- Shuts the open outer side of a camera yoke's cheek, over a motor on one side and a bearing on the other, and keeps the leads in.
- Datum: tilt axis x, roll axis y (rearward), z up; mm.
- Cheek rim: at x 16.2, outside radius 8.22 and inside 7.17 round the tilt axis, running back to y 17.9 between z ±8.2. From about y 12 its outside turns inward, 7 in x for 9.5 in y.
- Motor inside: Ø12, back face at x 16.1; its ears begin at y 5.
- Lead notch in the cheek's back, 3.2 high round z 2, open to the side.
- Room: within 19.5 of the roll axis, as the yoke rolls 30° each way.
- Fitted last, from the side. No load but handling.
- Two a craft, 200,000 a year. One shape for both sides is wanted.

To serve both sides the cap must fit after half a turn about the roll axis, so I make it symmetrical about z 0. One mould then gives all 200,000. It is PC-ABS, glued to the rim.

The shell is 1.15 mm thick. It follows the rim's outline and turns inward with it at the back, where its tail covers the open side of the lead notch. A lead can thus be laid in sideways with its plug on, and the cap shuts it in.

A lip 1 mm deep enters the cheek, centres the cap up and down and stops it going forward. Rearward only the motor stops it, after 0.1 mm, and on the bearing side nothing does, so the cap is held forward against the rim while the glue sets. Its outer radius of 7.1 mm leaves 0.07 mm to the rim wall, and its inner radius is 6.1, just outside the 12 mm motor. It stops at y 5, because the motor's ears begin there. The outer edge narrows slightly toward the face, and a 14.8 mm disc stands 0.12 mm proud on it. The corners stay about 19 mm from the roll axis.

The model, in build123d:

```python
"""Cheek cap."""

import math
from build123d import *

WALL = 1.0
CHEEK_R, CHEEK_IN, CHEEK_OUT, CAP_T = 8.3, 10.1, 16.2, 1.15
YOKE_BACK = 18
YOKE_PROFILE = [(-CHEEK_R, -CHEEK_R, CHEEK_R), (YOKE_BACK, -CHEEK_R, 4), (YOKE_BACK, CHEEK_R, 4), (-CHEEK_R, CHEEK_R, CHEEK_R)]
SIDE = Plane.YZ  # outlines in (y, z), levels along x


def slope(degrees):
    return math.tan(math.radians(degrees))


def outline(corners, inset=0.0):
    """The closed wire through corners with their radii, moved inward by inset."""
    if sum(a[0] * b[1] - b[0] * a[1] for a, b in zip(corners, corners[1:] + corners[:1])) < 0:
        corners = corners[::-1]
    spots, bends = [Vector(c[0], c[1]) for c in corners], []
    for k, (spot, corner) in enumerate(zip(spots, corners)):
        come, go = (spot - spots[k - 1]).normalized(), (spots[(k + 1) % len(spots)] - spot).normalized()
        turn = math.atan2(come.cross(go).Z, come.dot(go))
        spot += Vector(-come.Y - go.Y, come.X + go.X) * (inset / (1 + come.dot(go)))
        radius = max(corner[2] - inset * math.copysign(1, turn), 0.2) if len(corner) > 2 else 0
        run = radius * math.tan(abs(turn) / 2)
        bends.append((spot - come * run, radius and spot + (go - come).normalized() * radius * (1 / math.cos(turn / 2) - 1), spot + go * run))
    edges = []
    for (start, middle, end), following in zip(bends, bends[1:] + bends[:1]):
        if isinstance(middle, Vector):
            edges.append(Edge.make_three_point_arc(start, middle, end))
        if (following[0] - end).length > 1e-6:
            edges.append(Edge.make_line(end, following[0]))
    return Wire(edges)


def through(sections, on=Plane.XY):
    """The ruled solid through sections (corners, level, inset)."""
    return Solid.make_loft([outline(corners, inset).moved(on.location * Pos(0, 0, level)) for corners, level, inset in sections], ruled=True)


def stack(corners, levels, on=Plane.XY):
    """One outline, lofted through levels (level, inset)."""
    return through([(corners, level, inset) for level, inset in levels], on)


def prism(corners, start, end, draft=0.0, inset=0.0, on=Plane.XY):
    """An outline extruded from start to end, narrowing by draft."""
    if draft:
        return stack(corners, [(start, inset), (end, inset + abs(end - start) * slope(draft))], on)
    return Solid.extrude(Face(outline(corners, inset).moved(on.location * Pos(0, 0, start))), on.z_dir * (end - start))


def oblong(u0, u1, v0, v1, radius=0):
    return [(u, v, radius) if radius else (u, v) for u, v in ((u0, v0), (u1, v0), (u1, v1), (u0, v1))]


def block(x0, x1, y0, y1, z0, z1, draft=0.0, radius=0):
    return prism(oblong(x0, x1, y0, y1, radius), z0, z1, draft)


def peg(u, v, d, start, end, draft=0.0, on=Plane.XY):
    """A round pin, d across at start and narrowing by draft toward end."""
    long = abs(end - start)
    base = Plane(on.from_local_coords((u, v, start)), on.x_dir, on.z_dir * math.copysign(1, end - start))
    return Solid.make_cone(d / 2, d / 2 - long * slope(draft), long, base) if draft else Solid.make_cylinder(d / 2, long, base)


def whole(half):
    """An outline from its half at x >= 0."""
    return [*half, *((-c[0], *c[1:]) for c in reversed(half) if c[0])]


def cut(*shapes):
    add(list(shapes), mode=Mode.SUBTRACT)


def keep(shape):
    add(shape, mode=Mode.INTERSECT)


def common(first, *others):
    for other in others:
        first = first.intersect(other).solids()[0]
    return first


def less(first, *others):
    return max(first.cut(*others).solids(), key=lambda solid: solid.volume)


def yoke_plan(inset=0.0):
    """The yoke with its caps, seen from above: the cheeks turn in toward the back."""
    x = CHEEK_OUT + CAP_T
    return prism(whole([(x, -20), (x, YOKE_BACK - 5.5, 6), (x - 7, YOKE_BACK + 4)]), -12, 12, inset=inset)


face = CHEEK_OUT + CAP_T
with BuildPart() as part:
    add(stack(YOKE_PROFILE, [(CHEEK_OUT - 5, 0), (CHEEK_OUT + 0.9, 0.07), (face + 0.01, 0.3)], SIDE))
    keep(yoke_plan())
    cut(yoke_plan(CAP_T), block(0, CHEEK_IN + 2.7, -20, 20, -10, 10))
    add(peg(0, 0, 2 * CHEEK_R - 1.8, face - 0.5, face + 0.12, on=SIDE))
    lip = less(*(prism(YOKE_PROFILE, CHEEK_OUT - WALL, CHEEK_OUT + 0.1, inset=WALL + 0.2 + w, on=SIDE) for w in (0, WALL)))
    add(common(lip, block(0, 20, -9, 5, -9, 9)))

result = part.part
```
